Blocks of buoyancy foam are screwed to the 8 mm side plates of an underwater robot. Foam creeps under a screw's head, so each screw needs a hard seat inside the block.

- Seat: in a 14.2 mm hole, with one end flush with the foam's face on the plate. The hole runs on through the foam for screw and key.
- Screws: M6 with 10 mm heads. Four are 25 long and end in threads in the plate, where they need at least 6 mm. Four are 40 long, pass the plate and need at least 10 mm in an 18 mm deep thread behind it.
- Load: each block lifts with up to 60 N, centred 98 mm from the plate, on two seats.
- Always wet, in seawater.
- Eight per robot, 240 a year.

Everything the screw clamps should be metal, so this is a plain tube between its head and the plate. Resin bonds it into the foam.

Length follows from the screws. At 18 mm, a 25 mm screw has 7 mm left for the plate, and a 40 mm screw has 14 mm left beyond it. One sleeve serves both places.

The bore is 6.6 mm and the outside 14 mm, so a 10 mm head has a full seat and the resin a film of 0.1 mm. Two grooves, 2 mm wide and 1 mm deep, fill with resin and lock the sleeve lengthwise even if the bond to the metal fails. The wall under them is still 2.7 mm.

It is turned from 316 bar and passivated. The ends have small chamfers, which help it into the hole.

The part in build123d (millimetres):

```python
"""Float sleeve. A float's screw clamps this, and not the foam."""

import math
from build123d import *

CLEAR = {3: 3.4, 4: 4.5, 5: 5.5, 6: 6.6, 8: 9, 10: 11}
SLEEVE_D, SLEEVE_L = 14, 18


def outline(points, plane=Plane.XY, r=0):
    """A polygon. A third number, or r, rounds a corner."""
    with BuildSketch() as shape:
        Polygon(*[p[:2] for p in points], align=None)
        for p in points:
            if radius := (p[2] if len(p) > 2 else r):
                fillet(shape.vertices().sort_by_distance((*p[:2], 0))[0], radius)
    return plane * shape.sketch


def corners(profile):
    """A half section (r, z) with its chamfers drawn: a third number chamfers a corner."""
    points = []
    for k, p in enumerate(profile):
        for q in (profile[k - 1], profile[(k + 1) % len(profile)]) if len(p) > 2 else (None,):
            share = p[2] / math.dist(p[:2], q[:2]) if q else 0
            points.append((p[0] + (q[0] - p[0]) * share, p[1] + (q[1] - p[1]) * share) if q else p)
    return points


def half_section(profile):
    return outline(corners(profile), Plane.XZ)


def groove(r, floor, z0, z1):
    return [(r, z0), (floor, z0), (floor, z1), (r, z1)]


def drilling(holes):
    """The room that drills, taps and countersinks leave."""
    rooms = []
    for h in holes:
        r = h["d"] / 2
        wall = [(r, 0)]
        if "tap" in h:
            wall = [(h["tap"] / 2, 0), (h["tap"] / 2, h["tap_depth"]), (r, h["tap_depth"])]
        elif "countersink" in h:
            wall = [(h["countersink"] / 2, 0), (r, h["countersink"] / 2 - r)]
        with BuildPart() as room:
            revolve(half_section([(0, 0), *wall, (r, h["depth"]), (0, h["depth"] + 0.6 * r)]), Axis.Z)
        rooms.append(Plane(h["at"], z_dir=h["along"]) * room.part.solid())
    return rooms


SLEEVE = [(3, -SLEEVE_L), (SLEEVE_D / 2, -SLEEVE_L, 0.5), *groove(SLEEVE_D / 2, 6, -13, -11), *groove(SLEEVE_D / 2, 6, -7, -5), (SLEEVE_D / 2, 0, 0.5), (3, 0)]
FLOAT_SLEEVE = [(max(r, CLEAR[6] / 2), *more) for r, *more in SLEEVE]
profile = FLOAT_SLEEVE
holes = ()

with BuildPart() as piece:
    revolve(half_section(profile), Axis.Z)
    if holes:
        add(drilling(holes), mode=Mode.SUBTRACT)

result = piece.part
```
